Round chassis of a litter-barrel robot, used outdoors. Datum: axis and underside; x right, y rear.

- Castors: 11 × 30 mm stems, snap ring 25 mm up, radius 193 at 54°, 126°, 270°.
- Drive frame: M10 at radius 193, 198° and 342°; M6 at (±155, ±30), (±202, 34).
- Electronics tray: M4 at radius 134.5, 66°, 156°, 246°, 336°; its load needs a 231 mm clear well.
- Barrel: 439 mm foot; four lugs, ±18°, reach in to radius 126.8, tops 30 mm above their seat. They drop in 45° away and twist home. They hang in a recess 275 mm across and 66 mm high; midway between them, at radius 141, four pawls reach down to 1 mm above the seat.
- Catch: 12 mm plunger at radius 175, 148°; two M6 screws 16 mm inward, 14 mm either side.
- Stop button: 16 mm, rear, 15 mm up.
- Tyres begin at x = ±237.

Loads: 200 N from the barrel; 760 N upward at x = 214 from a kerb; 150 N rearward on the front castor, 59 mm below. Two yearly; trade patterns may be altered.

Castors, frame, tray and barrel all fasten to this piece, so it is a ribbed deck rather than a plain disc. I choose HDPE, injection moulded in existing trade tooling, because two a year cannot carry a mould. The holes for this robot are drilled to a template.

The deck is 4.5 mm thick, 31 mm above the underside, inside a skirt 458 mm across, which clears the tyres. Circular and radial ribs stiffen it. Five equal pockets, open above and below, each hold a 19 mm socket on four ribs. The 10.9 mm bore grips an 11 mm stem; its 13 mm countersink closes the snap ring on the way in.

A central ring, 252 mm outside and 232 mm clear at its lip, surrounds the electronics. Its four lugs sit 31.3 mm above the deck, leaving the barrel 1.3 mm of lift. The deck is open below each lug, so the mould core forms the lug's underside without a slide. Stops end the twist, and low teeth make it click.

The model, in FreeCAD:

```python
"""Dolly."""

import math
import FreeCAD as App
import Part
from FreeCAD import Vector

MOULD_DRAFT = 0.6  # degrees
SHUT_OFF = 3  # degrees, where a mould's core shuts on its cavity: under the lock's lugs
STAND_R = 175
LOCK_LUGS, LOCK_TURN = 4, 45
LOCK_Z = 30  # top of the barrel's lugs, above the deck
LOCK_T, LOCK_RAMP = 4.3, (6, 2.5)
LOCK_PLAY = 1.3  # lets the barrel lift while its pawls click over the teeth
LOCK_HALF = 18
LOCK_R = (126.8, 136)  # the lugs overlap between these radii
WINDOW_R, WINDOW_HALF = 136.2, 20  # just under a lug; the window widens from there down to the deck
RATCHET_R = (131, 148)
RATCHET_H = 1.5
RATCHET_TEETH, RATCHET_STEP = 12, 3.2  # in each sector; degrees
CATCH_ANGLE = 148
CATCH_SCREWS = ((-16, -14), (-16, 14))
PLUNGER_D = 12
DOLLY_R, DECK_H, DOLLY_WALL, SKIRT_WALL, SKIRT_DRAFT = 229, 31, 4.5, 3.2, 1.5
RING_R, RING_H, WELL_R = 126, 81, 116
LEDGE_R, LEDGE_H, LEDGE_HALF = 128, 11, 21  # between the windows; its arc in degrees
INNER_RIB_R, RIB_T = 143, 3.4
SOCKET_CIRCLE_R = 193
CASTOR_ANGLES, ADAPTER_ANGLES = (270, 54, 126), (342, 198)
POCKET_R, POCKET_WALL = 27, 3
POCKET_FLARE_R, POCKET_FLARE_DEPTH = 32, 3  # the pocket's mouth runs into the deck's edge
SOCKET_D = 19
SOCKET_H = 25
SOCKET_BORE = 10.9
SOCKET_MOUTH_D = 13  # countersink that closes the stem's grip ring
PLATE_SCREW_R, PLATE_SCREW_ANGLES = 134.5, (66, 156, 246, 336)  # between teeth and windows
FRAME_BOLTS = ((155, 30), (155, -30), (202, 34), (202, -34))
CLEAR = {2.5: 2.9, 3: 3.4, 4: 4.5, 6: 6.6, 8: 9, 10: 11, 12: 12.2, 16: 16.2}  # clearance holes by screw size
ADAPTER_BOLTS = FRAME_BOLTS[:3]  # a pocket's wall stands over the fourth hole
STOP_Z = 15
STOP_D = 16
SPARE = 1  # how far cutters and joined parts run past the faces they meet
ORIGIN, UP = Vector(0, 0, 0), Vector(0, 0, 1)


def lean(height, degrees=MOULD_DRAFT):
    """How far a drafted wall moves sideways over a height."""
    return height * math.tan(math.radians(degrees))


def polar(radius, degrees):
    return radius * math.cos(math.radians(degrees)), radius * math.sin(math.radians(degrees))


def profile(*corners, bearing=0):
    """A face through corners (u, v) or (u, v, fillet radius), on the upright plane through the z axis at that bearing."""
    points = [Vector(*polar(c[0], bearing), c[1]) for c in corners]
    bends = []  # start, middle and end of each corner
    for i, corner in enumerate(corners):
        point = points[i]
        if len(corner) > 2:
            radius = corner[2]
            back = (points[i - 1] - point).normalize()
            ahead = (points[(i + 1) % len(points)] - point).normalize()
            half = back.getAngle(ahead) / 2
            reach = radius / math.tan(half)
            middle = point + (back + ahead).normalize() * (radius / math.sin(half) - radius)
            bends.append((point + back * reach, middle, point + ahead * reach))
        else:
            bends.append((point, None, point))
    edges = []
    for i, (start, middle, end) in enumerate(bends):
        edges.append(Part.LineSegment(bends[i - 1][2], start).toShape())
        if middle is not None:
            edges.append(Part.Arc(start, middle, end).toShape())
    return Part.Face(Part.Wire(edges))


def revolve(face, degrees=360):
    return face.revolve(ORIGIN, UP, degrees)


def extrude_both(face, way):
    return face.translated(way * -1).extrude(way * 2)


def turn(shape, degrees):
    return shape.rotated(ORIGIN, UP, degrees)


def drafted_box(x0, x1, half, z0, z1, degrees):
    """A box of that plan at z0, which narrows toward z1 (widens, for a negative angle)."""
    shrink = lean(abs(z1 - z0), degrees)
    front = profile((x0, z0), (x1, z0), (x1 - shrink, z1), (x0 + shrink, z1))
    side = profile((-half, z0), (half, z0), (half - shrink, z1), (shrink - half, z1), bearing=90)
    return extrude_both(front, Vector(0, 2 * half + 10, 0)).common(extrude_both(side, Vector(abs(x0) + abs(x1) + 10, 0, 0)))


def socket_at(degrees):
    return polar(SOCKET_CIRCLE_R, degrees)


def plate_screws():
    return [polar(PLATE_SCREW_R, a) for a in PLATE_SCREW_ANGLES]


def deck_bolts():
    return [(side * x, y) for side in (1, -1) for x, y in ADAPTER_BOLTS]


def catch_screws():
    rotation = App.Rotation(UP, CATCH_ANGLE)
    return [tuple(rotation.multVec(Vector(STAND_R + x, y, 0)))[:2] for x, y in CATCH_SCREWS]


def deck_holes():
    """Centre and diameter of each hole that is drilled through the deck."""
    return [(at, CLEAR[6]) for at in deck_bolts() + catch_screws()] + [(at, CLEAR[4]) for at in plate_screws()] + [(polar(STAND_R, CATCH_ANGLE), CLEAR[PLUNGER_D])]


def stop_seat():
    """Where the stop button sits on the skirt; z points outward."""
    return App.Placement(Vector(0, DOLLY_R - lean(STOP_Z, SKIRT_DRAFT), STOP_Z), App.Rotation(Vector(1, 0, 0), SKIRT_DRAFT - 90))


def ring_rib(radius, bearing):
    top = DECK_H - DOLLY_WALL + 1
    tip = RIB_T / 2 - lean(DECK_H) * (top + SPARE) / top
    return profile((radius - tip, -SPARE), (radius + tip, -SPARE), (radius + RIB_T / 2, top), (radius - RIB_T / 2, top), bearing=bearing)


def window_edge(z):
    """Radius and height of a point on the leaning outside of a window, and of the stop at its end."""
    return WINDOW_R + lean(DECK_H + LOCK_Z + LOCK_PLAY - z, SHUT_OFF), z


def lock_windows():
    """The openings in the deck under the lock's lugs, from the dolly's underside up to each lug."""
    high, inner, (run, rise) = DECK_H + LOCK_Z + LOCK_PLAY, RING_R - 1.2, LOCK_RAMP
    tip, spare = high + rise, 3
    # the lug's tip lies on +x
    section = profile((inner - lean(SPARE), -SPARE), window_edge(-SPARE), window_edge(tip), (inner + lean(tip), tip), bearing=-spare)
    side = profile((-lean(tip + SPARE, SHUT_OFF), -SPARE), (RING_R, -SPARE), (RING_R, high), (run, high), (0, tip), bearing=90)  # leaning end, lead-in under the lug
    window = revolve(section, spare + WINDOW_HALF + LOCK_HALF + 0.1).common(extrude_both(side, Vector(DOLLY_R, 0, 0)))
    return [turn(window, k * 360 / LOCK_LUGS - WINDOW_HALF) for k in range(LOCK_LUGS)]


def castor_pocket():
    """The room in a castor pocket, round its socket and between its four ribs; it is open below."""
    shoulder = DECK_H - POCKET_FLARE_DEPTH
    foot_r = POCKET_R - 1 - SPARE / shoulder
    mouth_r = POCKET_FLARE_R + SPARE * (POCKET_FLARE_R - POCKET_R) / POCKET_FLARE_DEPTH
    room = revolve(profile((0, -SPARE), (foot_r, -SPARE), (POCKET_R, shoulder, 3), (mouth_r, DECK_H + SPARE), (0, DECK_H + SPARE)))
    below = 2 * SPARE
    socket = Part.makeCone(SOCKET_D / 2 + lean(SOCKET_H + below), SOCKET_D / 2, SOCKET_H + below, Vector(0, 0, -below))
    rib = drafted_box(-2 * POCKET_R, 2 * POCKET_R, RIB_T / 2 + lean(below), -below, SOCKET_H - 0.5, MOULD_DRAFT)
    return room.cut(socket).cut([rib, turn(rib, 90)])


def underside_ribs():
    """The ribs and the solid castor pockets under the deck, level with the dolly's underside."""
    top = DECK_H - DOLLY_WALL + 1
    sockets = CASTOR_ANGLES + ADAPTER_ANGLES
    rib = drafted_box(INNER_RIB_R, SOCKET_CIRCLE_R, RIB_T / 2, top, -SPARE, MOULD_DRAFT)
    outer = POCKET_R + POCKET_WALL
    wall = Part.makeCone(outer - (top + SPARE) / top, outer, top + SPARE, Vector(0, 0, -SPARE))
    parts = [revolve(ring_rib(INNER_RIB_R, sockets[0]))]
    parts += [turn(rib, a) for a in (*sockets, 18, 77, 103, 162, 234, 306)]  # radial ribs
    parts += [turn(wall, a + 180).translated(Vector(*socket_at(a), 0)) for a in sockets]
    ribs = revolve(ring_rib(SOCKET_CIRCLE_R, sockets[0])).multiFuse(parts)
    size = 2 * DOLLY_R + 20
    return ribs.cut(Part.makeBox(size, size, 10, Vector(-size / 2, -size / 2, -10)))


def dolly_moulding():
    w, under = DOLLY_WALL, DECK_H - DOLLY_WALL
    ring_top, lug_z, sector = RING_R - lean(RING_H - DECK_H), DECK_H + LOCK_Z + LOCK_PLAY + LOCK_T, 360 / LOCK_LUGS
    shell = profile(
        (DOLLY_R - SKIRT_WALL, 0), (DOLLY_R, 0), (DOLLY_R - lean(DECK_H, SKIRT_DRAFT), DECK_H, 6), (RING_R, DECK_H), (ring_top, RING_H, 4), (WELL_R, RING_H, 2),
        (WELL_R + 0.1, RING_H - w), (ring_top - w, RING_H - w, 1), (ring_top - w + lean(RING_H), 0), (RING_R - 0.8, 0), (RING_R - 0.4, under),
        (DOLLY_R - SKIRT_WALL - lean(under, SKIRT_DRAFT), under))
    dolly = revolve(shell).fuse(underside_ribs())
    lock = []
    for k in range(LOCK_LUGS):
        start, stop, ledge = k * sector - WINDOW_HALF, k * sector + LOCK_HALF + 0.1, (k + 0.5) * sector - LEDGE_HALF
        inside = RING_R - 2
        lug = (inside, DECK_H + LOCK_Z - 2), (LOCK_R[1], DECK_H + LOCK_Z - 2), (LOCK_R[1] - 0.1, lug_z), (inside, lug_z)
        lock.append(revolve(profile(*lug, bearing=start), stop - start))
        end = (inside, DECK_H - 1), window_edge(DECK_H - 1), window_edge(lug_z), (inside, lug_z)
        lock.append(revolve(profile(*end, bearing=stop), 1.5))  # stop for the barrel's lug
        step = (inside, DECK_H - 1), (LEDGE_R, DECK_H - 1), (LEDGE_R - 0.4, DECK_H + LEDGE_H), (inside, DECK_H + LEDGE_H)
        lock.append(revolve(profile(*step, bearing=ledge), 2 * LEDGE_HALF))
    dolly = dolly.multiFuse(lock).cut(lock_windows())
    foot = 2 + SPARE * 2 / RATCHET_H
    tooth = profile((-foot, DECK_H - SPARE), (0, DECK_H + RATCHET_H), (foot, DECK_H - SPARE), bearing=90).translated(Vector(RATCHET_R[0], 0, 0))
    bearings = [k * sector + LOCK_TURN + (n - (RATCHET_TEETH - 1) / 2) * RATCHET_STEP for k in range(LOCK_LUGS) for n in range(RATCHET_TEETH)]
    ratchet_tooth = tooth.extrude(Vector(RATCHET_R[1] - RATCHET_R[0], 0, 0))
    dolly = dolly.multiFuse([turn(ratchet_tooth, a) for a in bearings])
    pocket = castor_pocket()
    return dolly.cut([turn(pocket, a + 180).translated(Vector(*socket_at(a), 0)) for a in CASTOR_ANGLES + ADAPTER_ANGLES])


holes = []
for a in CASTOR_ANGLES + ADAPTER_ANGLES:  # sockets for 7/16-inch castor stems
    at = Vector(*socket_at(a), -SPARE)
    holes.append(Part.makeCylinder(SOCKET_BORE / 2, DECK_H + SPARE, at))
    holes.append(Part.makeCone(SOCKET_MOUTH_D / 2 + SPARE, SOCKET_MOUTH_D / 2 - 3, 3 + SPARE, at))
for at, diameter in deck_holes():
    holes.append(Part.makeCylinder(diameter / 2, DOLLY_WALL + 2 * SPARE, Vector(*at, DECK_H - DOLLY_WALL - SPARE)))
stop_hole = Part.makeCylinder(CLEAR[STOP_D] / 2, 2 * SKIRT_WALL + SPARE, Vector(0, 0, -2 * SKIRT_WALL))
holes.append(stop_hole.transformed(stop_seat().toMatrix()))

dolly = dolly_moulding().cut(holes)
refined = dolly.removeSplitter()
result = refined if refined.isValid() else dolly
Part.show(result)
```
